On a rehabilitation glove, each digit's push rod leaves its conduit at a small metal block on the back of the hand. This part holds that block and also clamps the end of a soft guide.

Datum: the rod's axis, y toward the wrist.
- Soft pad, 18 mm wide, its top 9.75 mm below the axis and to be squeezed to 10. It has two 4.6 mm holes on the centre line, at y 10 and 17.
- Under it a steel plate, its top 11 mm below the axis, with M2 threads on the centre line at y 10 and 17.
- Block: 7.4 mm wide, underside 7.6 mm below the axis. On one side a toe sticks out to 6.8 mm from the axis, 2.35 mm high, from y 10.15 to 16.85.
- Pull on the block: 25 N toward the wrist, 37 N at peak.
- The block must come out without loosening the pad.
- Needed: 750 a year.

I print this in PA12 powder: it is small and full of pockets, and a change costs no new mould. It measures 13.4 × 15 mm.

A channel 7.7 mm wide takes the block with 0.15 mm of play on each side. The toe drops between two posts, each 4 mm long, and the rear one takes the pull. A 1.5 mm spring pin through both posts lies on top of the toe, so the block can't lift. With the pin driven out, the block comes free while the pad stays clamped.

The floor is 2.4 mm thick. Two bosses of 4.6 mm reach through the pad to the steel plate. The M2 screws therefore draw the bosses down on steel, and the pad is always squeezed by the same 0.25 mm. The bosses themselves are PA12, with 12.1 mm² each, so the screws are turned to 0.1 N m only: that presses with about 250 N, or 21 MPa. The 0.35 N m that a steel M2 screw bears would give 72 MPa and crush them, as PA12 yields near 48. Their heads are sunk 0.4 mm below the floor, clear of the block.

CAD program (CadQuery, mm):

```python
"""Root clip."""

import cadquery as cq

CLEAR = {2: 2.4, 3: 3.4, 4: 4.5, 5: 5.5, 6: 6.6, 8: 9}  # ISO 273 medium
ROOT_DROP = 10
ROOT_T = 1
CLIP_X, CLIP_Y, CLIP_FLOOR, CLIP_TOP, CLIP_POST = (-7.4, 6), (6, 21), -7.6, -1.5, 4
CLIP_PIN, CLIP_PIN_D, CLIP_PLAY, CLIP_SCREWS, CLIP_SINK = (-5.7, -4.5), 1.5, 0.15, (10, 17), 0.4
NOZZLE_W = 7.4


def block(xs, ys, zs):
    return cq.Workplane("XY", origin=(xs[0], ys[0], zs[0])).box(
        xs[1] - xs[0], ys[1] - ys[0], zs[1] - zs[0], centered=False
    )


def across(width, middle=0.0):
    return middle - width / 2, middle + width / 2


CLIP_BOSS_D = 4.6

pin = (
    cq.Workplane("XZ", origin=(CLIP_PIN[0], CLIP_Y[1], CLIP_PIN[1]))
    .circle(CLIP_PIN_D / 2)
    .extrude(CLIP_Y[1] - CLIP_Y[0])
)
screws = [(0, y) for y in CLIP_SCREWS]

result = (
    block(CLIP_X, CLIP_Y, (-ROOT_DROP, CLIP_TOP))
    .edges("|Z")
    .fillet(1.2)
    .faces(">Z")
    .edges()
    .fillet(1)
    .cut(block(across(NOZZLE_W + 2 * CLIP_PLAY), CLIP_Y, (CLIP_FLOOR, 0)))
    .cut(block((CLIP_X[0], 0), (CLIP_Y[0] + CLIP_POST, CLIP_Y[1] - CLIP_POST), (CLIP_FLOOR, 0)))  # the block's toe lies between two posts, under their pin
    .cut(pin)
    # bosses reach through the pad to the plate
    .copyWorkplane(cq.Workplane("XY", origin=(0, 0, -ROOT_DROP)))
    .pushPoints(screws)
    .circle(CLIP_BOSS_D / 2)
    .extrude(-ROOT_T)
    .copyWorkplane(cq.Workplane("XY", origin=(0, 0, CLIP_FLOOR - CLIP_SINK)))
    .pushPoints(screws)
    .cskHole(CLEAR[2], 4.5, 90)
    .copyWorkplane(cq.Workplane("XY", origin=(0, 0, CLIP_FLOOR)))
    .pushPoints(screws)
    .circle(4.5 / 2)
    .cutBlind(-CLIP_SINK)
)
```
